Two round plug housings lock by an 18° twist, and this latch stops them from turning back until a screwdriver presses it in with 30 N or less. It lives in the inner housing, 33.3 mm radius, in a pocket 4.8 mm wide whose floor is at 28.4 mm radius; a slot 2.32 × 4.52 mm lies 13 to 15.4 mm to one side of the pocket's centre line and ends 21.5 mm from the housing's axis, measured along the slot; to the other side the pocket ends 13.4 mm from that line. The outer housing has a 33.5 mm bore radius, an outside radius of 36.2 mm or more, and a window 6.6 to 13.4 mm to the other side of that line, 4.7 mm wide along the axis and starting 0.9 mm behind the pocket's front edge. Undoing the cable nut can put 5 N·m on the joint; 100,000 a year.

A single moulding serves as spring, anchor and catch. Glass-filled PA6 gives it stiffness, and a straight-pull tool is enough.

The leaf follows the housing's curve, 1.8 mm thick and 4.6 mm wide. Its catch stands 2.3 mm into the window, so it must bend that far at about 26 mm from the foot. The strain is 3 × 1.8 × 2.3 / (2 × 26²) = 0.9%, and the force 4 to 8 N.

The catch tip is square, so a twist to open pushes along the leaf toward its foot. 5 N·m at 34.6 mm radius is 145 N, on 2.3 × 3.6 mm: 17 N/mm². The other side slopes.

The foot is 2.4 mm thick, a 0.08 mm press in the slot. The catch ends at 35.8 mm radius, below the outer surface, and must go in by 2.3 mm through a window 4.7 mm wide, too narrow for a fingertip to follow.

The model, in CadQuery:

```python
"""Latch. The housing's axis is x = y = 0; the pocket opens toward -x, with its centre line at y = 0. z counts rearward, and the pocket's front edge is at z = 52.7."""

import cadquery as cq

SPIGOT_R = 33.3
LATCH_Z = 55.1
LATCH_W = 4.6
LATCH_T = 1.8
CATCH_R = 35.8
CATCH_Y = 13
CATCH_L = 6
CATCH_Z = 53.8
FOOT_X, FOOT_Y, FOOT_T = -21.5, -13, 2.4


def far_side(r, y):
    return -((r**2 - y**2) ** 0.5), y


# A curved leaf whose foot stands deep in a slot; a twist to open presses its square tip along the leaf and deeper into the window
outer, heel = SPIGOT_R - 0.1, CATCH_Y - CATCH_L
inner = outer - LATCH_T
leaf = (
    cq.Workplane("XY", origin=(0, 0, LATCH_Z))
    .moveTo(*far_side(outer, CATCH_Y))
    .threePointArc((-outer, 0), far_side(outer, FOOT_Y - FOOT_T))
    .lineTo(FOOT_X, FOOT_Y - FOOT_T)
    .lineTo(FOOT_X, FOOT_Y)
    .lineTo(*far_side(inner, FOOT_Y))
    .threePointArc((-inner, 0), far_side(inner, CATCH_Y))
    .close()
    .extrude(LATCH_W / 2, both=True)
    .edges(cq.selectors.NearestToPointSelector((*far_side(inner, FOOT_Y), LATCH_Z)))
    .fillet(0.8)
)
catch = (
    cq.Workplane("XY", origin=(0, 0, CATCH_Z))
    .polyline([far_side(outer - 0.3, heel), far_side(outer - 0.3, CATCH_Y), far_side(CATCH_R, CATCH_Y), far_side(CATCH_R, CATCH_Y - CATCH_L / 4)])
    .close()
    .extrude(LATCH_Z + LATCH_W / 2 - CATCH_Z)
)

result = leaf.union(catch)
```
